- Connects a screwed gas fitting to the wall of a stainless SF6 tank: one each for the gauge, fill valve and density switch.
- Datum: the tank's outer face. The wall is 6 or 8 mm thick and has an 8 mm gas hole on the port's axis.
- Each fitting has a G1/4 parallel stub 11 mm long under a flat shoulder, with a hexagon 22 mm across flats.
- The seal is an O-ring of 13 mm bore and 2 mm cord under that shoulder.
- Pressure is 0.8 bar in hot sun and at most 1.5 bar. No top-up is planned for ten years.
- Outdoor cabinet, -30 to +40 °C.
- Volume: 600 a year.

An 11 mm stub can't be held in a 6 mm wall, so the thread gets its own boss. It is turned from stainless 304, which welds to the tank without a change of metal.

The boss is 14 mm high. The stub stops 3 mm short of the tank wall, so the fitting's shoulder always lands first. G1/4 runs right through and meets the gas hole.

Sealing is done by the O-ring, not the thread. Its recess is 18.5 mm across and 1.5 mm deep, which squeezes the 2 mm cord by 25%. The shoulder then rests metal to metal on the rim, so tightening harder can't crush the ring. About 9.5 mm of thread remains engaged below the recess.

The outside is 28 mm, so the fitting's hexagon, 25.4 mm across its corners, doesn't overhang the boss.

The part in CadQuery (millimetres):

```python
"""Gas port."""

import cadquery as cq

PORT_H = 14
PORT_THREAD = 13.16
PORT_RECESS = 1.5
outside = 28
bore = PORT_THREAD
recess = 18.5

result = (
    cq.Workplane("XY")
    .circle(outside / 2)
    .extrude(PORT_H)
    .faces(">Z")
    .workplane()
    .cboreHole(bore, recess, PORT_RECESS)
)
```
